- Job: hold wire looms clear of the sheet metal inside an RF matching box. Cable ties go round the bar and the loom.
- Seat: the flat face of a 2 mm aluminium sheet with two 3.4 mm clearance holes, 141 mm apart. The far side of the sheet can be reached with a screwdriver.
- Looms: up to 6 mm thick, tied anywhere within 50 mm of the middle.
- On one panel the bar runs close past connectors whose solder cups stand up to 9 mm off the sheet. Their wires need at least 15 mm more to turn.
- There, a screw tip also points at the bar, 5.5 mm outside the centre of one hole.
- Load: the looms' weight and the pull of tightening a tie.
- Air: dry, up to about 50 C.
- Quantity: 2,400 a year, eight in each box.

A loom needs something round to be tied to, well off the sheet, on two screws. A 6 mm stainless 304 rod bent into a U does that in one piece. It has no sharp edge to cut a tie or a wire, and it needs no coating.

The crown's centre line stands 30 mm off the sheet, so its underside is at 27 mm. That leaves 18 mm above the 9 mm solder cups for the wires to turn.

Both bends have a 9 mm radius on the centre line, so one tool makes them. The crown stays straight for 61 mm each side of its middle, which covers every tie.

Each leg ends square and is tapped M3, 8 mm deep. The thread lies in the straight part of the leg and has 1.5 mm of steel round it. A screw through the sheet then holds the leg without a foot or a weld. At 3 mm radius, the leg clears the screw tip by 2.5 mm.

The part in FreeCAD (millimetres):

```python
"""Long lacing bar."""

import math

import FreeCAD as App
import Part
from FreeCAD import Vector

BAR_D = 6
BAR_R = 9
BAR_H = 30
BAR_TAP = 8
LONG_BAR = 141

span = LONG_BAR

x = span / 2
k = BAR_R * (1 - math.sqrt(0.5))
path = Part.Wire([
    Part.LineSegment(Vector(-x, 0, 0), Vector(-x, 0, BAR_H - BAR_R)).toShape(),
    Part.Arc(
        Vector(-x, 0, BAR_H - BAR_R),
        Vector(-x + k, 0, BAR_H - k),
        Vector(-x + BAR_R, 0, BAR_H),
    ).toShape(),
    Part.LineSegment(Vector(-x + BAR_R, 0, BAR_H), Vector(x - BAR_R, 0, BAR_H)).toShape(),
    Part.Arc(
        Vector(x - BAR_R, 0, BAR_H),
        Vector(x - k, 0, BAR_H - k),
        Vector(x, 0, BAR_H - BAR_R),
    ).toShape(),
    Part.LineSegment(Vector(x, 0, BAR_H - BAR_R), Vector(x, 0, 0)).toShape(),
])
profile = Part.Wire([Part.makeCircle(BAR_D / 2, Vector(-x, 0, 0))])
bar = path.makePipeShell([profile], True, False)

for hole_x in (-x, x):
    bar = bar.cut(Part.makeCylinder(3 / 2, BAR_TAP, Vector(hole_x, 0, 0)))

result = bar
Part.show(result)
```
